Join a 3 mm lead-screw journal to a 4 mm drive shaft, end to end and in line, inside a 12 mm wide slot in the frame of a prosthetic socket's drive. The joint turns slowly in either direction with about 0.15 N m, and 0.55 N m if the screw jams; it also has to hold the journal endways against a pull of 200 N, which its upper face passes to a bush flange 0.1 mm above. Each shaft can enter by 7.5 mm, there are 16 mm of length to use, the parts must come apart for service, and 36 are needed a year.

A plain sleeve is enough, because the shafts are in line and turn slowly. It is 8 mm in diameter, which leaves 2 mm clear on each side of the slot, and 16 mm long, so that the two ends stop 1 mm apart.

Alignment depends on the two bores being concentric. Both are turned in one chucking from the same end: 4 mm to a depth of about 8, then 3 mm through.

One M3 set screw per shaft, 4 mm from each end, carries the torque and comes out for service. The wall gives it 2.5 mm of thread over the journal and 2 mm over the shaft; 7075 holds such a short thread better than softer alloys. The journal's screw can stand in a notch and not just on a flat, and so takes the 200 N in shear: about 45 MPa on an M3 core of 4.5 mm².

The model, in build123d:

```python
"""Coupling. Its axis is z, up toward the lead screw; its upper face lies at z = -29.6, and the bush flange above it at -29.5."""

from build123d import *

LOW = (Align.CENTER, Align.CENTER, Align.MIN)
BAR_END = -28
JOURNAL = 3
SHAFT = 4
BUSH_FLANGE_T = 1.5
SPIGOT, END_FLOAT = 7.5, 0.1  # every shaft enters its hub this far
COUPLING_D, COUPLING_L, COUPLING_TOP = 8, 16, BAR_END - BUSH_FLANGE_T - END_FLOAT
COUPLING_SCREWS = ((COUPLING_TOP - 4, JOURNAL), (COUPLING_TOP - COUPLING_L + 4, SHAFT))  # height, and the shaft that it bears on
SET_M = 3


def axes(origin, z_dir, x_dir):
    return Plane(origin, x_dir=x_dir, z_dir=z_dir).location


def turned(points):
    """The solid of a half section given as (radius, z)."""
    with BuildPart() as part:
        with BuildSketch(Plane.XZ):
            Polygon(*points, align=None)
        revolve(axis=Axis.Z)
    return part.part


J, LEAD_IN = JOURNAL / 2, 0.3
TAP_END = 0.4  # a set screw's hole runs out into the bore this far from the hub's axis
COUPLING_END = COUPLING_TOP - COUPLING_L
COUPLING_BORE = SPIGOT + 0.4  # the larger bore runs 0.2 deeper than this, and the cone at its end 0.5 deeper
COUPLING_SECTION = [(SHAFT / 2, COUPLING_END), (COUPLING_D / 2 - LEAD_IN, COUPLING_END), (COUPLING_D / 2, COUPLING_END + LEAD_IN), (COUPLING_D / 2, COUPLING_TOP - LEAD_IN),
                    (COUPLING_D / 2 - LEAD_IN, COUPLING_TOP), (J, COUPLING_TOP), (J, COUPLING_END + COUPLING_BORE + 0.5), (SHAFT / 2, COUPLING_END + COUPLING_BORE + 0.2)]

with BuildPart() as coupling:
    add(turned(COUPLING_SECTION))
    with Locations([axes((TAP_END, 0, z), (1, 0, 0), (0, 1, 0)) for z, _ in COUPLING_SCREWS]):
        Cylinder(SET_M / 2, COUPLING_D, align=LOW, mode=Mode.SUBTRACT)

result = coupling.part
```
